Two free rollers carry the rear of a robot vacuum on hard floors. The front wheels steer by swinging round, so the rear is often dragged sideways over the floor.

- Turns on a fixed 2 mm steel pin, level and 11 mm above the floor, without grease.
- Sits in a pocket of the base: 12.3 mm radius about the pin and about 9.0 mm wide at the pin's height.
- Load: 1.5 N on each roller.
- Speed: up to 0.25 m/s over the floor.
- Must not mark laminate, nor hold the robot back when it slides sideways.
- Hair and grit get into the pocket.
- 400,000 a year, at the lowest cost.

Sliding sideways matters more here than grip, so the roller is hard, smooth polypropylene with no tyre. The pin's height makes it 22 mm across, which leaves 1.3 mm round it in the pocket for hair and grit.

The tread is 7 mm wide and crowned: it falls by 0.7 mm toward each edge. Only the middle touches the floor, so there is no sharp edge to catch on a joint when the roller is dragged.

The hub is longer than the tread, 8.4 mm, with 0.3 mm left at each end. It keeps the rim off the pocket's walls. The bore is 2.2 mm, loose enough to run dry; 1.5 N over 2 x 7.8 mm, the bore's length between its lead-ins, is only 0.10 MPa. A web 1.5 mm thick joins hub and rim, so the part cools quickly and the mould parts simply at the middle of the tread.

CAD program (CadQuery, mm):

```python
"""Roller. Its axis is z and the origin is at its middle; in the robot the axis lies level, 11 mm above the floor."""

import cadquery as cq

RUN_BORE = 2.2
ROLLER_D = 22
ROLLER_W = 7

r, half = ROLLER_D / 2, ROLLER_W / 2
side = [(r - 0.7, half), (r - 2, half), (r - 2.1, 0.75), (2.5, 0.75), (2.4, half + 0.7), (RUN_BORE / 2 + 0.3, half + 0.7), (RUN_BORE / 2, half + 0.4)]
roller = (
    cq.Workplane("XZ")
    .polyline(side + [(x, -z) for x, z in side[::-1]])
    .threePointArc((r, 0), (r - 0.7, half))
    .close()
    .revolve(360, (0, 0, 0), (0, 1, 0))
)

result = roller
```
